- A rectangular copper-foil coil is wound over a 10 mm air duct. This part carries the taut foil round one corner of that duct; there is one at each corner.
- Measured from the corner's centre: the former beneath has an outside radius of 11 mm, and the foil's inside should follow 21 mm.
- Straight sticks support the foil on the flats, up to 1 mm or less from where the 90° corner begins.
- The foil should stay within 0.5 mm of its arc.
- Cooling air must still rise through the corner, and the duct is open at both ends.
- The coil is 494 mm high: 436 mm of foil, and a 29 mm edge ring above and below that needs the same support.
- Loads: winding tension, and in a short circuit 0.7 MPa inward on the coil's outer corner of 54 mm radius. That is 0.7 x 54 x 1.41 = 53 N per mm of height.
- Class F heat. 1,800 a year.

Taut foil takes the shortest way between its supports. With nothing in the corner it would cut across, 21 x (1 - cos 45°) = 6 mm inside its arc, and leave less than half of the duct.

The stick is therefore a piece of arc, 11 mm radius inside to lie on the former and 21 mm outside to carry the foil. It spans 46° in the middle of the corner. That leaves 22° free on each side, where the foil sags 21 x (1 - cos 11°) = 0.4 mm, or just under 0.5 mm where the straight stick ends 1 mm short of the corner, and where air can rise. A full 90° piece would close the corner to air.

It is 494 mm long, so that the edge rings rest on it too.

The section is constant, so pultruded glass-fibre profile is sawn to length, and it insulates. In a fault its inner face, 8.6 mm across, bears 53/8.6 = 6 MPa.

CAD program (FreeCAD, mm):

```python
"""Inner corner stick."""

import FreeCAD as App
import Part
from FreeCAD import Vector

COIL_H = 494
FORMER = (6, 11)
INNER_PACK = (21, 33)
STICK = 10
INNER_DUCT = (FORMER[1], INNER_PACK[0])
INNER_CORNER = (46, (45,))
duct = INNER_DUCT
angle = INNER_CORNER[0]

sector = Part.makeCylinder(duct[0] + STICK, COIL_H, Vector(0, 0, 0), Vector(0, 0, 1), angle)
piece = sector.cut(Part.makeCylinder(duct[0], COIL_H))

result = piece
Part.show(result)
```
